Below an incubator's chamber, a water reservoir 160 mm wide and a sensor box 180 mm wide slide out forward for service, and each rests on a support of one common design, 2,000 a year, that stands on the cabinet's steel floor. On their way out both must pass level over a foot bar that is 10 mm high and ends 63 mm behind the cabinet's front face. Pushed home, each has its rear fixing face 470 mm behind that front face, where two M4 studs or 4.2 mm screws, 44 mm apart and 24 mm above the floor, are tightened from behind; the full reservoir is the heavier load at about 6 kg, and the air around is at room temperature.

A support that is level with the foot bar and also stops the load at the rear can be one folded piece. I cut it by laser from 1.5 mm DC01 steel, fold it, weld it to the floor and coat it with the cabinet.

It is a shallow channel, open upward, 100 mm wide and 10 mm high. The load slides on its two long edges, at the same height as the bar. At 100 mm the edges lie 30 mm inside the reservoir's sides. The channel starts 5 mm behind the bar.

At the rear a tab stands 34 mm high. Its front face is the stop, and its two 4.8 mm holes pass either an M4 stud or a 4.2 mm screw. The tab is 70 mm wide, narrower than the channel, and the channel's edges end 3 mm before it, so the three folds do not meet in a corner.

CAD program (build123d, mm):

```python
"""Skid. y = 0 is the tab's front face, 470 behind the cabinet's front face, which lies toward -Y; the top of the cabinet's floor is z = 119."""

from itertools import pairwise
from build123d import *

T = 1.5
CLEAR = 4.8
BOTTOM = 116
FLOOR = BOTTOM + 2 * T
FOOT_Y = (48, 578)
FOOT_BAR_W = 30
FOOT_BAR_T = 10
SKID_W, SKID_Z, SKID_REAR = 100, FLOOR + FOOT_BAR_T, 470  # bay and reservoir slide out over the foot bar
UP = (0, 0, 0)
AFT = (-90, 0, 180)
LEFT = (0, -90, 0)
RIGHT = (0, 90, 0)
STAND = (Align.CENTER, Align.CENTER, Align.MIN)


def at(x, y, z, turn=UP):
    return Location((x, y, z), turn)


def pair(x, y, z, turn=UP):
    return [at(-x, y, z, LEFT if turn == RIGHT else turn), at(x, y, z, turn)]


def along(places, z, turn=UP):
    return [place * at(0, 0, z, turn) for place in places]


SKID_HOLES = pair(22, T, SKID_Z + 14, AFT)


def rod(d, z0, z1, places=(Location(),), mode=Mode.ADD):
    with Locations(*along(places, z0)):
        Cylinder(d / 2, z1 - z0, align=STAND, mode=mode)


def holes(places, d, reach=6):
    rod(d, -reach, reach, places, Mode.SUBTRACT)


def fold(axis, points, t, start, end, r=None):
    """Sheet with square bends, from start to end along axis. The points follow one face, with the metal on their left."""
    plane, way = {"x": (Plane.YZ, (1, 0, 0)), "y": (Plane.XZ, (0, 1, 0)), "z": (Plane.XY, (0, 0, 1))}[axis]
    face, r = [Vector(p) for p in points], r or t
    left = [Vector(a.Y - b.Y, b.X - a.X).normalized() * t for a, b in pairwise(face)]
    back = [p + a + b for p, a, b in zip(face, [Vector(), *left], [*left, Vector()])]
    with BuildSketch(plane) as section:
        Polygon(*face, *back[::-1], align=None)
        for p, q, (a, b) in zip(face[1:], back[1:], pairwise(left)):
            for corner, radius in zip((q, p) if a.cross(b).Z > 0 else (p, q), (r, r + t)):
                fillet(section.vertices().sort_by_distance(corner)[0], radius)
    extrude(Pos(Vector(way) * start) * section.sketch, end - start, dir=way)


x = SKID_W / 2
with BuildPart() as skid:
    fold("y", [(-x, SKID_Z), (-x, FLOOR), (x, FLOOR), (x, SKID_Z)], T, FOOT_Y[0] + FOOT_BAR_W / 2 + 5 - SKID_REAR, -2 * T)
    fold("x", [(-20, FLOOR), (T, FLOOR), (T, SKID_Z + 24)], T, -35, 35)
    holes(SKID_HOLES, CLEAR)

result = skid.part
```
